100 lamp bodies a year are needed for an underwater vehicle that dives to 500 m (5 MPa). Each holds a 40 W LED module on two M3 screws 30 mm apart and must pass its heat to the water. In front of it sit a reflector, 45.8 mm across and 18 long, and a polycarbonate window of 56 × 12 mm. The reflector starts 0.2 mm behind the window's inner face, and the LED's base lies 25 mm behind that face. A threaded ring, M60 × 1.5, holds the window and reaches 12 mm back from the same face.

Three things screw in from behind: a flexible arm with an M16 × 1.5 stud, 10 mm long, under a 26 mm collar; a cable fitting with an M10 stud, 9 mm long, and a 14 mm hexagon; and a zinc anode, 14 mm across, with an M4 stud, 5 mm long.

Heat and three rear fittings decide this part. Turned from aluminium, with the LED screwed to a solid floor, it has about 0.008 m² of surface in the water, behind the threaded ring. In still water, at 500 W/m²K, 40 W warms it by only 10 °C. In air it would overheat, so the lamp needs a thermal cut-out.

The floor is 22 mm thick. The arm's hole is 15 mm deep and stays blind, so the largest thread can't leak. It sits 8 mm off centre, and the cable's port 18 mm off on the other side, so collar and hexagon clear each other. From the port only a 5 mm hole goes on to the inside.

The bore is 46 mm and has a shoulder for the reflector. At the relief behind the thread the wall is 5.8 mm and the stress 28 MPa. A step of 52 mm diameter carries the window and sets the squeeze of a 1.5 mm O-ring around it.

The model, in FreeCAD:

```python
"""Lamp housing. Its axis is z, with the window up; z = 0 is the front of the threaded ring, so the window's inner face lies at z = -15."""

import math
import FreeCAD as App
import Part
from FreeCAD import Vector

ANODE_STUD = (4, 5)
ANODE_TAP = 7.5
PORT_THREAD = 10
PORT_DEEP = 14
LEAD_HOLE = 5
BEZEL_GRIP = 12
LAMP_ARM_X = -8
ARM_THREAD = 16
ARM_TAP = 15

body = 60
barrel = 60
lip = 3
window = 56
thick = 12
bore = 46
length = 62
floor = 22
tail = 52
cord = 1.5
cone = 18
screw = 3
pitch = 30
port = 18
anode = (4, 17)


def half_section(outside, inside):
    """The section of a turned piece. Both lists run down the axis as (diameter, z); a third number is the radius of an arc to that point."""
    ring = [*outside, *inside[::-1]]
    edges = []
    for a, b in zip(ring, ring[1:] + ring[:1]):
        start, end = Vector(a[0] / 2, 0, a[1]), Vector(b[0] / 2, 0, b[1])
        if len(b) == 3:
            chord = end - start
            sagitta = b[2] - math.sqrt(b[2] ** 2 - (chord.Length / 2) ** 2)
            bulge = Vector(-chord.z, 0, chord.x).normalize() * sagitta
            edges.append(Part.Arc(start, (start + end) * 0.5 + bulge, end).toShape())
        else:
            edges.append(Part.LineSegment(start, end).toShape())
    return Part.Face(Part.Wire(edges))


def circle_of(diameter, count, start=0):
    return [(diameter / 2 * math.cos(a), diameter / 2 * math.sin(a)) for a in (math.radians(start + 360 * k / count) for k in range(count))]


seat_z = -lip - thick
ring_step = window - 2 * cord - 1
ledge = seat_z - 0.75 * cord
end = seat_z - BEZEL_GRIP
floor_z = floor - length
floor_tap = 2 * screw + 0.5

housing_outside = [
    (ring_step, seat_z), (ring_step, ledge), (body - 2, ledge), (body, ledge - 1), (body, end),
    (body - 2.4, end), (body - 2.4, end - 2.5), (body, end - 2.5),
    (barrel, 1.5 * (barrel - tail) - length), (tail, -length, 2.5 * (barrel - tail)),
]
housing_inside = [
    (bore + 1, seat_z), (bore, seat_z - 0.5),
    (bore, seat_z - cone - 0.2), (bore - 3, seat_z - cone - 0.2), (bore - 3, floor_z),
    (0, floor_z), (0, -length),
]

cup = half_section(housing_outside, housing_inside).revolve(Vector(0, 0, 0), Vector(0, 0, 1), 360)

floor_holes = [Part.makeCylinder(screw / 2, floor_tap, Vector(x, y, floor_z - floor_tap)) for x, y in circle_of(pitch, 2, 90)]
holes = floor_holes + [
    Part.makeCylinder(ANODE_STUD[0] / 2, ANODE_TAP, Vector(*anode, -length)),
    Part.makeCylinder(PORT_THREAD / 2, PORT_DEEP, Vector(port, 0, -length)),
    Part.makeCylinder(LEAD_HOLE / 2, floor, Vector(port, 0, -length)),
    Part.makeCylinder(ARM_THREAD / 2, ARM_TAP, Vector(LAMP_ARM_X, 0, -length)),
]
for hole in holes:
    cup = cup.cut(hole)

result = cup
Part.show(result)
```
